Inside the plastic case of a tow tractor's console, something stiff has to carry the front panel, so that a blow on its stop button does not go through the plastic. 300 a year, indoors.

Measure from the case's middle, y toward the rider. The case's floor offers about 270 × 150 mm, with its corners cut off at 45°, the far two most. The inside is 58 mm deep, and the panel's four spacers take 50 mm of it. They have M4 studs at x = ±100, y = ±65.

From below, through the floor, come four M5 screws of the console's steel mount, at x = ±58, y = 44 and 64. Cables pass at (34, 56) through a 16 mm hole.

The worst load is 500 N pressed on the panel's far edge, 87 mm from the middle. There is no room for nuts underneath.

The depth leaves 8 mm between floor and spacers, so the chassis is an 8 mm plate. With no nuts possible, the plate is tapped: M4 has two diameters of thread and M5 has 1.6. Aluminium keeps it light, and it is laser-cut, then drilled and tapped.

It measures 216 × 144 mm, which reaches 7 to 8 mm past the spacers' axes and still clears the case's cut corners.

A window of 150 × 56 mm on the far side takes out 0.18 kg. It also makes the weakest section, two strips 33 mm wide. From the far edge to the window's near edge is 91 mm, so 500 N bends them by 46 N·m. Their section modulus is 704 mm³, which gives 65 MPa. Even one strip alone would see 130 MPa, below the alloy's yield of about 190. The window's corners have a 10 mm radius.

The load then runs straight into the mount's four screws, and the plastic floor is only clamped between.

The model, in CadQuery:

```python
"""Console chassis."""

import cadquery as cq

SIDES = (-1, 1)
LEAD_HOLE = 16
CONSOLE = (292, 170, 61)
CONSOLE_WALL = 3
CONSOLE_SCREWS, CONSOLE_SPACER = [(s * 100, t * 65) for s in SIDES for t in SIDES], 50
CHASSIS, CONSOLE_LOOM = (216, 144, CONSOLE[2] - CONSOLE_WALL - CONSOLE_SPACER), (34, 56)
MOUNT_HOLES = [(s * 58, v) for s in SIDES for v in (44, 64)]


def make_console_chassis():
    """Carries the face on its standoffs, so that a blow on the stop button passes the plastic by"""
    window = (
        cq.Workplane("XY")
        .center(0, -24)
        .rect(150, 56)
        .extrude(CHASSIS[2])
        .edges("|Z")
        .fillet(10)
    )
    return (
        cq.Workplane("XY")
        .rect(*CHASSIS[:2])
        .extrude(CHASSIS[2])
        .edges("|Z")
        .fillet(6)
        .cut(window)
        .faces(">Z")
        .workplane(origin=(0, 0, 0))
        .pushPoints(CONSOLE_SCREWS)
        .hole(4)
        .pushPoints(MOUNT_HOLES)
        .hole(5)
        .pushPoints([CONSOLE_LOOM])
        .hole(LEAD_HOLE)
    )


result = make_console_chassis()
```
